The lift column of our doner machine has two upright slots in its front, each 20.5 mm wide. A 4 mm steel plate runs up and down in each, 7 mm from one flank and 9.5 mm from the other. In one slot the knife's cable, 7 mm thick, runs with the plate on its 9.5 mm side, 1 mm off it, with a 4 mm cable above it. The flanks are folded sheet, 22 mm deep from the column's front face, and the fold at the front has an outside radius of 4 mm. At the back they end in a bare cut edge. End plates close the column behind the slots at top and bottom, 1,181 mm apart. The flanks run on past their inner faces: 10 mm at the top, up to the column's cap, and at the bottom 8 mm on the two outer flanks and 16 mm on the two inner ones.

Staff push a cloth into these slots when they clean. I want the flanks covered, so that fingers and cloth meet something soft and the slot looks dark. The cover must never touch the moving plate, which runs at 300 mm/s.

It will see warm fat vapour, water and mild cleaner. Each flank takes one: four a machine, 600 a year.

A soft strip bonded to each flank does this, and it can be thin as long as nothing rubs on it. I choose 1 mm black NBR, which stands fat, water and mild cleaner. EPDM stands heat, water and cleaner, but it swells in liquid fat, and the vapour settles on the flank as just that. The nearer flank still leaves 6 mm to the moving plate. The 7 mm cable is the tight spot: 1 mm off the plate it passes only 0.5 mm from the strip, and a limp cable will rub there. Both cables must be tied flat against the plate, one above the other, just behind the flank and just in front of it, where the ties themselves are clear of the strip; that leaves the thicker one 9.5 - 7 - 1 = 1.5 mm. For this I ask the plate's designer for two pairs of 3.2 mm holes, one hole above the cables and one below, 22 mm apart: one pair 29 mm behind the column's front face, the other 6 mm in front of it.

The strip is a plain rectangle, 19 by 1,207 mm, cut by laser from sheet. It begins 4 mm behind the column's front face, where the fold ends and the flank is flat, so that it doesn't peel off the curve. At the back it stands 1 mm past the flank's cut edge and takes the sharpness off it. It reaches from the foot of the inner flanks up to the cap. A strip that only filled the 1,181 mm between the end plates would leave the flanks bare for 10 mm at the top and for 8 or 16 mm at the bottom. The two outer flanks end 8 mm higher than the inner ones, so there the lowest 8 mm of the strip are trimmed off.

It has no holes and no handed shape, so the same strip fits all four flanks, once it is trimmed for the outer two.

CAD program (CadQuery, mm):

```python
"""Slot lining of black NBR, upright as fitted: the column's front face is at y = -100, and z is the height above the counter."""

import cadquery as cq

FOIL = 1
PLATE = 6
HEAVY = 12

BED_Z = 60
BED_TOP = BED_Z + PLATE
GUIDE_20_HIGH = 30
APPROACH_PAD_SEAT = 4  # the rail's height above the bed
APPROACH_RAIL_Z = BED_TOP + APPROACH_PAD_SEAT
SEAT_DEEP = 1
SADDLE_Z = APPROACH_RAIL_Z + GUIDE_20_HIGH - SEAT_DEEP
SADDLE_TOP = SADDLE_Z + HEAVY
COLUMN_FRONT = -100
COLUMN_TOP = 1312
SLOT_DEEP = 22
LINING_Z = (SADDLE_TOP - 6, COLUMN_TOP)  # from the inner flanks' foot to the cap; on the outer flanks the lowest 8 are trimmed off
LINING_Y = (COLUMN_FRONT + 4, COLUMN_FRONT + SLOT_DEEP + 1)

result = (
    cq.Workplane("XY", origin=(0, LINING_Y[0], LINING_Z[0]))
    .box(FOIL, LINING_Y[1] - LINING_Y[0], LINING_Z[1] - LINING_Z[0], centered=False)
)
```
